Design the barrel in which one plunger of a grease pump works. It guides the plunger, lets grease in and seats the check ball. Radii count from the pump shaft's axis.

- **Pump body:** M18 x 1.5 thread, from radius 99 out to a face at 111, under a copper washer 1.5 thick. Grease without pressure fills the chamber inside.
- **Plunger:** 8 across, lapped to its barrel with 0.008 play; its tip stays between radius 90 and 100 and must deliver from 93 on. A 2 mm upright pin at radius 71.5 passes through its slot, so that both come out together.
- **Return ring:** hooks behind the plunger's head and sweeps out to radius 68. To unhook the head, the fitter tilts the barrel in the body's thread.
- **Outlet fitting:** M12 x 1.5 stud end to ISO 6149, with a 5 mm ball under it.

Pressure is 40 MPa, at 35 strokes a minute for 3,000 hours. Twenty per pump make 6,000 a year.

At 40 MPa the plunger is sealed by its fit alone, so the bore must be hard, round and straight, while the threads must stay tough. 16MnCr5 allows both: the barrel is turned, bore and ball seat are case-hardened with the threads stopped off, and the bore is honed.

- **Bore:** 29 long, ending in an undercut 8.8 across and 3 long. Hone and plunger run out there, and it ends 1 past the plunger's tip.
- **Suction hole:** 4 across at radius 91, so its outer edge closes at 93. It runs through both walls and stands upright, to draw from above and below.
- **Upright hole and pin:** a thread that starts anywhere can come tight at any angle, which would leave both up to 90° off. So thread, flats and both cross holes are cut in one clamping, on a lathe with driven tools, and each thread starts at the same angle to the flats within 10°. That angle is taken from a first barrel, drawn up on its washer in a finished body, so that the flats lie level when the barrel is tight. The body's designer is asked to have its twenty threads milled with the same start, measured from each port's face, within 10° and alike in every body. As 0.1 of washer thickness turns the barrel by 24°, the fitter corrects what is left by changing the washer. Until the body's threads are milled so, upright isn't assured: a barrel can still come tight up to 90° off.
- **Ball seat:** the honed edge of a 3 mm passage.
- **Weakest ring:** the thread relief, 16 outside and 12 inside. 40 × (8² + 6²) / (8² − 6²) = 143 MPa, which leaves room for the threads' preload.
- **Nose:** 13 across, 1.7 clear of the body's thread all round, so it can tilt. It starts at radius 69, 1 outside the return ring.

The head is 22 across, with two flats at 19 for a spanner.

The part in build123d (millimetres):

```python
"""Barrel. z = 0 is the seat under its head, at radius 112.5 from the pump shaft's axis; z points outward and y up. M18 x 1.5 outside, an O-ring port M12 x 1.5 inside."""

from math import radians, tan
from build123d import *

Y = Vector(0, 1, 0)
Z = Vector(0, 0, 1)
RELIEF_R, RELIEF_DEPTH, RELIEF_W, RELIEF_RAMP = 0.8, 0.3, 2.5, 15  # an undercut's corner radius, and the depth, width and ramp that it has unless others are given
PORT_SEAT_R, PORT_WASHER = 111, (18.2, 22, 1.5)  # DIN 7603; it seals the chamber, which is without pressure
BARREL_HEAD_D, BARREL_HEAD_L, BARREL_AF, BARREL_COLLAR_L = 22, 6.5, 19, 1.5
BARREL_R = PORT_SEAT_R + PORT_WASHER[2]
PORT_D = 18
PORT_PITCH = 1.5
BARREL_L, BARREL_NOSE_D, BARREL_THREAD_L, HONED_L = 43.5, 13, 12, 29  # the nose tilts in its port, to hook the plunger in from outside
BARREL_UNDERCUT, BARREL_FILLET = (1, 2 * PORT_PITCH, 30), 0.5  # depth, width and ramp
RUN_OUT_D, RUN_OUT_L = 8.8, 3  # reamer, hone and plunger run out into an undercut at the bore's end
SUCTION_R, SUCTION_D = 91, 4
PLUNGER_D = 8
KEEPER_R = 71.5
KEEPER_D = 2
STUD_D = 12
STUD_PITCH = 1.5
STUD_THREAD_L, STUD_HOLE_L, STUD_HOLE_POINT = 12.2, 14.5, 140  # its port in the barrel, after ISO 6149-1; the tap's lead lies past the stud's last full turn
STUD_CONE_D, STUD_CONE_L, STUD_CONE_SLOPE = 13.8, 2.4, tan(radians(15))  # the cone shuts the O-ring in, and the hexagon bears on steel
PASSAGE_D = 3


def put(at, way=Z, x=None):
    """The place whose z runs along way."""
    return Plane(origin=at, z_dir=way, x_dir=x).location


def outline(points, plane=Plane.XY):
    """A sketch through points (u, v), or (u, v, radius) where the corner is rounded."""
    with BuildSketch(plane) as sketch:
        with BuildLine():
            Polyline(*[p[:2] for p in points], close=True)
        make_face()
        for u, v, radius in (p for p in points if len(p) == 3):
            fillet(sketch.vertices().sort_by_distance((u, v, 0))[0], radius)
    return sketch.sketch


def section(points, zero=0):
    """Half section (r, z) of a round piece whose origin lies at the height zero."""
    return outline([(p[0], p[1] - zero, *p[2:]) for p in points], Plane.XZ)


def rod(d, z0, z1):
    with BuildPart() as part:
        with Locations((0, 0, (z0 + z1) / 2)):
            Cylinder(d / 2, abs(z1 - z0))
    return part.part


def cut(shape, *places):
    """Takes shape from the piece being built, at each place."""
    with Locations(*(places or [Pos()])):
        add(shape, mode=Mode.SUBTRACT)


def relief(r, shoulder, way, depth=RELIEF_DEPTH, width=RELIEF_W, ramp=RELIEF_RAMP):
    """Rising points of the undercut between a seat and its shoulder; the seat lies above it (way 1) or below (-1). In a bore the depth is negative."""
    root, floor = round(r - depth, 1), round(width - abs(depth) / tan(radians(ramp)), 1)
    return [(root, shoulder, RELIEF_R), (root, shoulder + way * floor), (r, shoulder + way * width)][::way]


bore, nose, thread, head = PLUNGER_D / 2, BARREL_NOSE_D / 2, PORT_D / 2, BARREL_HEAD_D / 2
cone, stud, core = STUD_CONE_D / 2 - STUD_CONE_L * STUD_CONE_SLOPE, STUD_D / 2, (STUD_D - STUD_PITCH) / 2
with BuildPart() as barrel:
    revolve(section([(0, -BARREL_L), (nose - 0.5, -BARREL_L), (nose, 0.5 - BARREL_L), (nose, -BARREL_THREAD_L, BARREL_FILLET), (thread - 1, -BARREL_THREAD_L),
                     (thread, 1 - BARREL_THREAD_L), *relief(thread, 0, -1, *BARREL_UNDERCUT), (head, 0), (head, BARREL_HEAD_L - 1), (head - 1, BARREL_HEAD_L),
                     (0, BARREL_HEAD_L)]), Axis.Z)
    # The flats lie level in the pump and the cross holes upright: the M18 thread, which isn't drawn, starts at a set angle to them
    for side in (-1, 1):
        flat = [(side * BARREL_AF / 2, BARREL_COLLAR_L, BARREL_FILLET), (side * head, BARREL_COLLAR_L), (side * head, BARREL_HEAD_L), (side * BARREL_AF / 2, BARREL_HEAD_L)]
        extrude(outline(flat, Plane.YZ), head, both=True, mode=Mode.SUBTRACT)
    # The fitting's port, whose floor is the ball's seat
    revolve(section([(0, 0), (STUD_CONE_D / 2, 0), (cone, -STUD_CONE_L), (stud, stud - cone - STUD_CONE_L), (stud, -STUD_THREAD_L), (core, -STUD_THREAD_L),
                     (core, -STUD_HOLE_L), (0, -STUD_HOLE_L - core / tan(radians(STUD_HOLE_POINT / 2)))], -BARREL_HEAD_L), Axis.Z, mode=Mode.SUBTRACT)
    cut(rod(PASSAGE_D, -BARREL_L, 0))
    # The bore, with the suction hole and the pin's hole across it
    revolve(section([(0, 0), (bore + 0.5, 0), (bore, 0.5), (bore, HONED_L), (RUN_OUT_D / 2, HONED_L + 1), (RUN_OUT_D / 2, HONED_L + RUN_OUT_L, BARREL_FILLET),
                     (0, HONED_L + RUN_OUT_L)], BARREL_L), Axis.Z, mode=Mode.SUBTRACT)
    for d, r in ((SUCTION_D, SUCTION_R), (KEEPER_D, KEEPER_R)):
        cut(rod(d, -thread, thread), put((0, 0, r - BARREL_R), Y))

result = barrel.part
```
